- When a feed wagon's plough is down, each of its two arms lies on one of these stops.
- It is carried by an upright steel guide plate, 15 mm thick, on the chassis.
- Datum: the guide's outer face, the arm's level lower edge when down, and the arm's shoulder, ahead of which the arm hangs lower.
- The arm is 15 mm thick. Its inner face is nominally 6 mm from the guide and can wander from 0 to 12 mm.
- The shoulder's inside corner has a 15 mm radius.
- The guide reaches 80 mm behind the shoulder and 43 mm below the arm's edge.
- Load: up to 4 kN down on one stop, from weight and drag.
- It goes on after the plough has been hung, and must come off to remove it.
- Dirt, water, knocks. 300 a year.

Since it has to go on after the plough, the stop is bolted. It is a plain block cut by laser from 20 mm S355, 60 × 36 mm.

The 20 mm thickness is its reach under the arm. With the arm wandered fully outward, its inner face is 12 mm from the guide, and 8 mm of overlap remains. The rounded corners leave 54 mm of flat top, and on 54 × 8 mm, 4 kN presses with about 9 MPa. The 60 mm length fits behind the shoulder's radius and still ends on the guide.

Two M10 bolts, 30 mm apart, sit at mid-height, 18 mm below the arm's edge, so their heads stay clear of the arm. The load acts about 16 mm out from the guide. That tips the block about its lower edge and pulls each bolt with roughly 1.8 kN, which is little for an M10. The 11 mm holes are drilled, as they are narrow for plate this thick.

The model, in CadQuery:

```python
"""Plough rest. The lowered plough lies on it, so that neither weight nor drag reaches the actuator that lifts the plough.

x runs along the arm, y is upright, and z points outward from the guide's outer face.
The origin lies 18 below the arm's lower edge and 46 behind its shoulder.
"""

import cadquery as cq

CLEAR = {3: 3.4, 4: 4.5, 5: 5.5, 6: 6.6, 8: 9, 10: 11, 12: 13.5, 14: 15.5}  # clearance holes
REST_W = 60
REST_H = 36
REST_T = 20

REST_HOLES = [(REST_W / 4, 0), (-REST_W / 4, 0)]

rest = (
    cq.Workplane("XY")
    .box(REST_W, REST_H, REST_T, centered=(True, True, False))
    .edges("|Z")
    .fillet(3)
    .faces(">Z")
    .workplane(origin=(0, 0, REST_T))
    .pushPoints(REST_HOLES)
    .hole(CLEAR[10])
)

result = rest
```
